Each belt roller on a robot's telescopic arm turns on a pin that sticks out from one side of a bracket.

- Bracket: aluminium, 9.53 mm thick, with a 10.02 mm bore. The pin must be drawn tight from the far side by an M5 x 10 screw on a 1.2 mm washer.
- Roller: 30 mm long, with a ball bearing flush in each end. The bearings are 15 mm in the bore, 28 mm outside and 7 mm wide. Their inner rings measure 19.2 mm outside. The seals beyond that sit just below the rings' faces, and nothing fixed may rub on them.
- The roller's near end runs 2 mm from the bracket.
- The belt turns a quarter round the roller, and pulls with up to 500 N in each run: 707 N at the roller's middle.
- The roller must come off for a bearing change without special tools.
- Four pins go into each robot, 1,200 a year.

The pin is a short cantilever with four diameters on one axis, which makes it a lathe part. C45 bright bar suits it.

A 15 mm journal carries the bearings. The 19.05 mm collar is 2 mm thick: it sets the roller's distance from the bracket and touches only the inner ring. A groove 12 mm in diameter takes a standard clip 0.1 mm beyond the roller, and the clip comes off with pliers. It is 23 mm across and reaches over the seal, but the inner ring's face holds it off.

The 10 mm stub is 9 mm long, shorter than the bracket is thick, so the screw pulls the collar against the bracket. The weakest place is this stub, which is hollowed by its M5 thread. There, 707 N x 17 mm = 12 Nm gives about 130 MPa, a third of what C45 yields at. The thread is 12 mm deep. Blackening is enough protection in oil mist.

CAD program (build123d, mm):

```python
"""Roller pin."""

from functools import cache
from build123d import *

LEAD_IN = 0.5
PITCH = {3: 0.5, 4: 0.7, 5: 0.8, 6: 1, 8: 1.25, 10: 1.5, 12: 1.75, 16: 2}
TAP_DRILL = {3: 2.5, 4: 3.3, 5: 4.2, 6: 5, 8: 6.8, 10: 8.5, 12: 10.2, 16: 14}
ROLLER_L = 30
BEARING_6902 = (15, 28, 7, 19.2)  # bore, outside, width, inner ring
PIN_COLLAR_D, PIN_COLLAR_L, PIN_STUB_D = 19.05, 2, 10
ROLLER_CLIP = (12, 23, 1.3)  # DIN 6799: groove, outside, thickness
UNIT = {"x": Vector(1, 0, 0), "y": Vector(0, 1, 0), "z": Vector(0, 0, 1)}
HOLE_TABLE = []  # seat, steps and pitch of each hole in the pieces built so far


def spot(axis, at, point):
    """A point of a sketch across that axis; its two numbers are the other axes, in their order."""
    u, v = point[:2]
    return Vector({"x": (at, u, v), "y": (u, at, v), "z": (u, v, at)}[axis])


def seats(face, at, points, datum=Pos()):
    """Places on the face that looks along "+x", "-z" and so on, each with its z pointing out of it."""
    out = UNIT[face[1]] * (1 if face[0] == "+" else -1)
    return [datum * Location(Plane(spot(face[1], at, p), x_dir=UNIT["y" if face[1] == "x" else "x"], z_dir=out)) for p in points]


def outline(points):
    """A closed outline; a third number rounds that corner."""
    turning = sum(a[0] * b[1] - b[0] * a[1] for a, b in zip(points, [*points[1:], points[0]]))
    with BuildSketch() as sketch:
        Polygon(*[p[:2] for p in (points if turning > 0 else points[::-1])], align=None)
        for u, v, r in (p for p in points if len(p) > 2 and p[2]):
            fillet(sketch.vertices().sort_by_distance((u, v, 0))[0], r)
    return sketch.sketch


def turn(profile, mode=Mode.ADD):
    """Revolves (radius, z) points about z."""
    revolve(Plane.XZ * outline(profile), Axis.Z, mode=mode)


@cache
def hole_shape(steps):
    with BuildPart() as shape:
        turn([(0, 0), *[(d / 2, -depth) for d, depth in steps], *([(0, -steps[-1][1])] if steps[-1][0] else [])])
    return shape.part


def holes(face, at, points, *steps, pitch=None):
    """Holes from that face, through (diameter, depth) steps."""
    HOLE_TABLE.extend((seat, steps, pitch) for seat in seats(face, at, points))
    with Locations(*seats(face, at, points)):
        add(hole_shape(steps), mode=Mode.SUBTRACT)


def tap_blind(face, at, points, d, depth, fine=None, drilled=None):
    core = d - fine if fine else TAP_DRILL[d]
    floor = drilled or depth + 2.5 * (fine or PITCH[d])
    holes(face, at, points, (d, 0), (d, depth), (core, depth), (core, floor), (0, floor + 0.3 * core), pitch=fine or PITCH[d])


def clip_groove(at):
    r, (groove, _, thick) = BEARING_6902[0] / 2, ROLLER_CLIP
    return [(r, at), (groove / 2, at), (groove / 2, at + thick + 0.05), (r, at + thick + 0.05)]


def roller_pin_profile():
    r, stub, end = BEARING_6902[0] / 2, PIN_STUB_D / 2, PIN_COLLAR_L + ROLLER_L + 4.5
    return [(0, -9), (stub - LEAD_IN, -9), (stub, LEAD_IN - 9), (stub, 0), (PIN_COLLAR_D / 2, 0), (PIN_COLLAR_D / 2, PIN_COLLAR_L), (r, PIN_COLLAR_L), *clip_groove(PIN_COLLAR_L + ROLLER_L + 0.1), (r, end - LEAD_IN), (r - LEAD_IN, end), (0, end)]


@cache
def make_roller_pin():
    with BuildPart() as pin:
        turn(roller_pin_profile())
        tap_blind("-z", -9, [(0, 0)], 5, 12)
    return pin.part


result = make_roller_pin()
```
